- Upper end of an exoskeleton's lower leg. It turns with the knee shaft and slides in the shank to set its length.
- Datum: the knee axis, leg straight.
- Knee side: a flat lever on the shaft's end, with M6 threads behind it at a 14 mm radius, 60 degrees above and below the horizontal, front and rear. Two 6 mm dowels stand 14 mm before and behind the axis.
- Shank side: a channel 48.15 mm wide and 10.5 deep. Four M6 clamp screws stand 14 mm to each side, 100 and 128 mm below the axis at the shortest setting. A plate across the channel clamps the part to its floor. The leg lengthens by 44 mm. At the shortest setting the channel ends 184 mm below the axis, with 14 mm corners.
- Thigh side: a side plate 44 mm wide, with 10 mm corners, ends 27.5 mm above the axis. It overlaps the outer 4.5 mm of this part's thickness, and the knee bends by 100 degrees.
- A calf hoop is screwed to the rear edge with two M5 screws, 59 and 71 mm below the axis.
- The inner face lies beside the wearer's calf.
- Knee torque 144 N·m; sideways bending about 180 N·m. Six a year, for either leg.

A flat bar does the whole job, so I mill it from 7075 plate. It is 48 mm wide to slide in the channel, and 16 thick. That stands 5.5 mm proud of the channel's rims, so the clamp presses on the bar and not on the shank.

Two 6.6 mm slots give the 44 mm of travel. At the long setting they lie in the loaded part, where (48 − 13.2) × 16² / 6 = 1,485 mm³ and 180 N·m make about 120 MPa.

The top is rounded to 24 mm about the knee axis, so nothing swings out as the knee bends. Two dowels carry the torque, 144 / 0.028 = 5.1 kN each, while four M6 screws clamp. Their heads sink 6.2 mm into the inner face, flush beside the calf.

M5 threads in both edges let one piece serve left and right. It is tumbled, anodised and painted. The dowel holes are plugged for both coats, as the dowels have under 0.02 mm of play. The lever's seat and the lowest 100 mm, which is clamped and slides with 0.15 mm of play, are masked from the paint.

CAD program (OpenSCAD, mm):

```openscad
// Shank head. The slim side plate under the knee's axis. It slides in the shank link's channel.

$fn = 96;

ANKLE_Z = 120;
SHANK = 400;
SHANK_SETTING = 44;
KNEE_Z = ANKLE_Z + SHANK;
CLEAR_M6 = 6.6;
TAPPED_M5 = 12;  // depth of blind holes
LEVER_PIN = 6;
PIN_FIT = 0.02;
HUB_SCREWS = [60, 120, 240, 300];
HUB_PINS = [0, 180];
HUB_CIRCLE = 14;
HUB_SINK = 6.2;
CLAMP_Y = 14;
SHANK_CLAMPS = [392, 420];
SHANK_HEAD = 16;
SHANK_HEAD_END = 337;
SHANK_WIDTH = 48;
CALF_HOOP_Z = 455;
HOOP_SCREW_Z = 6;

half = SHANK_WIDTH / 2;
end_radius = 14;
eps = 0.01;

function polar(radius, angle) = [radius * cos(angle), radius * sin(angle)];

// Extrudes a profile from start to end on x. Its u and v are y and z.
module along_x(start, end) {
    translate([start, 0, 0])
        rotate([90, 0, 90])
            linear_extrude(end - start)
                children();
}

module outline() {
    hull() {
        circle(r = half);
        for (s = [-1, 1])
            translate([s * (half - end_radius), SHANK_HEAD_END - KNEE_Z + end_radius])
                circle(r = end_radius);
    }
}

// Upright slots with their end centres at low and high.
module slots(width, low, high, places) {
    for (u = places)
        hull()
            for (v = [low, high])
                translate([u, v])
                    circle(d = width);
}

module on_hub(diameter, angles) {
    for (angle = angles)
        translate(polar(HUB_CIRCLE, angle))
            circle(d = diameter);
}

module hoop_holes() {
    for (face = [0, 1], s = [-1, 1])
        mirror([0, face, 0])
            translate([SHANK_HEAD / 2, half + eps, CALF_HOOP_Z - KNEE_Z + s * HOOP_SCREW_Z])
                rotate([90, 0, 0])
                    cylinder(h = TAPPED_M5 + eps, d = 5);
}

difference() {
    along_x(0, SHANK_HEAD)
        outline();

    along_x(-eps, SHANK_HEAD + eps) {
        slots(CLEAR_M6, SHANK_CLAMPS[0] - KNEE_Z - SHANK_SETTING, SHANK_CLAMPS[1] - KNEE_Z, [-CLAMP_Y, CLAMP_Y]);
        on_hub(CLEAR_M6, HUB_SCREWS);
        on_hub(LEVER_PIN + PIN_FIT, HUB_PINS);
    }
    along_x(-eps, HUB_SINK)
        on_hub(11, HUB_SCREWS);
    hoop_holes();
}
```
